On the side of a vacuum pump's oil tank, a small block must carry the gas ballast valve and pass its air, 0.4 m³/h of damp room air metered by a 1 mm jet further on, down into a pipe. The datum is the point where the valve's vertical axis meets its seat: the valve screws in from above with an M8 × 1 stud 10 mm long under a 10 mm hexagon, and a 6 mm copper tube comes up on the same axis and ends 17 mm below the seat. The tank offers an upright face 6 mm to one side of the axis, with two M5 threads 10 mm behind the axis, 6 and 20 mm below the seat; the block must not turn when the valve is tightened with a spanner, and 1,500 are made a year.

The block joins valve, pipe and tank, so it is little more than three sets of holes. I saw it from 22 × 12 mm flat brass and face it to 26 mm high. The bar's own sides serve as the mounting face, and brass can be brazed to the copper tube.

- **Valve thread.** M8 × 1, 11.5 mm deep, so the 10 mm stud never bottoms before its hexagon seats.
- **Pipe socket.** 6.1 mm wide and 9 mm deep, from below. The tube stops on the shoulder of the 4 mm way above.
- **Air way.** 4 mm has 16 times the area of the 1 mm jet, so it does not throttle the air.
- **Screw holes.** Two of 5.5 mm cross the block behind the valve's axis, with 3.25 mm of brass between the upper one and the thread, and as much from each to the nearest edges. The flat side, clamped to the tank, stops the block turning.

CAD program (build123d, mm):

```python
"""Ballast holder."""

from collections import namedtuple
from build123d import *

X = Vector(1, 0, 0)
Z = Vector(0, 0, 1)
Holes = namedtuple("Holes", "at out depth d pitch", defaults=[0])  # mouths, and the way they face; tapped if they have a pitch


def level(z, points=((0, 0),)):
    return [(x, y, z) for x, y in points]


M8_FINE = (8, 1)
HOLDER_W, HOLDER_L, HOLDER_H, HOLDER_EAR = 12, 22, 26, 10
HOLDER_TAP = Holes(level(0), Z, 11.5, *M8_FINE)
HOLDER_WAY = [Holes(level(-HOLDER_H), -Z, *size) for size in ((9, 6.1), (HOLDER_H / 2, 4))]
HOLDER_BOLTS = Holes([(HOLDER_W / 2, HOLDER_EAR, z) for z in (-6, -20)], X, HOLDER_W, 5.5)


def facing(at, out, x=None):
    return Location(Plane(at, x_dir=x, z_dir=out))


def mouths(place, holes, lift=0):
    """The place of each hole's mouth on a placed piece."""
    return [place * facing(at, holes.out) * Pos(0, 0, lift) for at in holes.at]


def rod(d, z0, z1, mode=Mode.ADD):
    with Locations((0, 0, (z0 + z1) / 2)):
        Cylinder(d / 2, abs(z1 - z0), mode=mode)


def bore(d, z0, z1):
    rod(d, z0, z1, Mode.SUBTRACT)


def drill(*sets):
    for holes in sets:
        with Locations(*mouths(Pos(), holes)):
            bore(holes.d, 0, -holes.depth)
            if holes.pitch:
                bore(holes.d - holes.pitch, 0, -holes.depth - 2 * holes.pitch)


with BuildPart() as p:
    with Locations((0, HOLDER_EAR / 2, -HOLDER_H / 2)):
        Box(HOLDER_W, HOLDER_L, HOLDER_H)
    drill(HOLDER_TAP, *HOLDER_WAY, HOLDER_BOLTS)

result = p.part
```
